A toy quadcopter holds its height by a pressure sensor on its circuit board. Propeller wash and light upset the reading, so the sensor needs a cover that still passes the air's pressure.

- Sensor: 2.5 × 2.0 mm, 0.95 mm high, with its port in the top face.
- Above it, 4.0 mm over the board, is the end of a ring in the body's cover, 4.2 mm outside and 2.3 mm inside, on the sensor's centre.
- The body's cover is lowered straight on and can come off again for service.
- No adhesive may come near the port.
- Other parts begin just over 3 mm from the sensor's centre.
- 200,000 are needed a year.

Open-cell foam does both jobs: pressure passes slowly through its pores, while gusts and light are stopped. It is die cut from black sheet, since pale foam would let light through.

The block is 4 × 4 mm, so it overhangs the sensor by 0.75 mm on two sides and 1.0 mm on the others, and its corners stay inside the 3 mm limit. It is 4 mm thick, the full distance from ring to board. Between the ring and the sensor's corners it is squeezed to 3.05 mm, by 24%. The port, 0.6 mm from the sensor's centre, lies under the ring's opening, into which the foam can bulge, so it is squeezed less there; but it is thicker than the opening is wide, and still bears on the port. Round the sensor it hangs down toward the board. Nothing presses it on the board, so a gap of some tenths may stay there; this does no harm, as the port is in the top face and stays covered.

Only the upper face is self-adhesive. It sticks to the ring, so the foam comes away with the cover, and the face on the port is dry.

The model, in FreeCAD:

```python
"""Barometer foam. Open cells let the air's pressure through, and keep light and the propellers' wash off the sensor. It sticks to the shell; its dry face lies on the port."""

import FreeCAD as App
import Part
from FreeCAD import Vector

FOAM_W = 4.0
FOAM_T = 4.0
FOAM_R = 0.5
width = FOAM_W
length = FOAM_W
thickness = FOAM_T

block = Part.makeBox(width, length, thickness, Vector(-width / 2, -length / 2, 0))
upright = [e for e in block.Edges if abs(e.CenterOfMass.z - thickness / 2) < 1e-6]
result = block.makeFillet(FOAM_R, upright)

Part.show(result)
```
